A throttle plate turns on this part, driven by a gear at one end. Positions in mm from the bore's axis, gear side positive.

- Plate: 2 thick, 57 long, through the middle; two M3 screws at ±14, heads on one side.
- Housing holes: 9.1, from the bore out to ±33.5.
- Ball bearing: bore 8, from 42.5 to 47.5, clamped by the gear's hub.
- Hub: bore 8.1 with a flat 3.03 from the axis, parallel to the plate; 47.5 to 54.5, under an M5 nut 6 high.
- Lip seal for a 10 mm shaft, 37 to 40, fitted first; the shaft passes through it from the gear side.
- Bush: bore 6, −42.5 to −36.5. A wave washer fills the 3 mm inboard of it.
- Room: −45 to 62.
- Load: 255 N on the plate; 2.7 N m from the gear.
- Damp air and fuel vapour. 300,000 a year.

Bending decides the middle. The plate's 255 N, spread between supports 84.5 mm apart, gives about 3.8 N m, or 54 MPa in a solid 8.96 mm rod. Slot and screw holes raise that to an estimated 130 MPa, still to be tested. The 9.1 mm housing holes leave 0.07 mm a side for sag.

I turn it from 303 stainless, which resists the damp and cuts well. A 25 mm saw cuts the 2.04 mm slot from both sides. It ends 32.5 mm out at the surface, so it never reaches the seal. The seal runs on a ground 10 mm collar, and a cone leads its lip up, so the slotted part passes clear.

The collar's end is the bearing's shoulder. Beyond it come an 8.005 mm press seat, a flat 3 mm from the axis, and an M5 thread with a relief. The far journal is 5.96 mm. Screw heads sit in shallow counterbores, which leave 2 mm of metal above the plate.

The model, in CadQuery:

```python
"""Shaft."""

import cadquery as cq

PLATE_T = 2
PLATE_HOLE = 3.4
PLATE_SCREWS = (-14, 14)
SHAFT_D, SLOT_W, HEAD_SEAT, HEAD_HOLE = 8.96, PLATE_T + 0.04, 3, 6  # the plate's strip is rolled to 0.02
SHAFT_START, SHOULDER, SHAFT_END, FLAT, SAW_D, SAW_PAST, SAW_TRAVEL = -44.3, 53.2, 61, 3, 25, 2.5, 21.3
SEAT_Z = 33.5
BUSH_ID = 6
BEARING_ID = 8
BEARING_Z = 42.5
BEARING_TOP = 47.5
SEAT_D, JOURNAL_D = BEARING_ID + 0.005, BUSH_ID - 0.04  # k5 and a running fit
COLLAR_D, COLLAR_Z = 10, 36  # the seal runs on it, so the slotted part passes clear of the lip; the nut draws the bearing against it


def shaft_profile():
    """(radius, z) from the threaded end to the far end. A cone leads the seal's lip up on to the collar."""
    seat, collar, journal, body = SEAT_D / 2, COLLAR_D / 2, JOURNAL_D / 2, SHAFT_D / 2
    return [(2, SHAFT_END), (2.5, SHAFT_END - 0.5), (2.5, SHOULDER), (seat - 0.4, SHOULDER), (seat, SHOULDER - 0.4), (seat, BEARING_Z),
            (collar, BEARING_Z), (collar, COLLAR_Z), (body, COLLAR_Z - 2),
            (body, 0.3 - SEAT_Z), (body - 0.15, -SEAT_Z), (journal, -SEAT_Z), (journal, SHAFT_START + 0.4), (journal - 0.4, SHAFT_START)]


shaft = (
    cq.Workplane("XZ")
    .polyline([(0, SHAFT_END), *shaft_profile(), (0, SHAFT_START)])
    .close()
    .revolve(360, (0, 0, 0), (0, 1, 0))
)

# relief of the M5 thread
shaft = shaft.cut(cq.Workplane("XY", origin=(0, 0, SHOULDER)).circle(3).circle(1.9).extrude(1.3))

flat = cq.Workplane("XY", origin=(0, FLAT + 1, BEARING_TOP - 0.3)).rect(10, 2).extrude(SHOULDER - BEARING_TOP + 0.3)
shaft = shaft.cut(flat)

# the slot is sawn from both sides
for x in (SAW_D / 2 - SAW_PAST, SAW_PAST - SAW_D / 2):
    saw = (
        cq.Workplane("XZ", origin=(x, 0, 0))
        .slot2D(2 * SAW_TRAVEL + SAW_D, SAW_D, 90)
        .extrude(SLOT_W / 2, both=True)
    )
    shaft = shaft.cut(saw)

screws = [(0, z) for z in PLATE_SCREWS]
shaft = (
    shaft
    .cut(cq.Workplane("XZ", origin=(0, HEAD_SEAT, 0)).pushPoints(screws).circle(HEAD_HOLE / 2).extrude(HEAD_SEAT - 5))
    .cut(cq.Workplane("XZ").pushPoints(screws).circle(PLATE_HOLE / 2).extrude(-5))
    .cut(cq.Workplane("XZ").pushPoints(screws).circle(3 / 2).extrude(5))
)

result = shaft
```
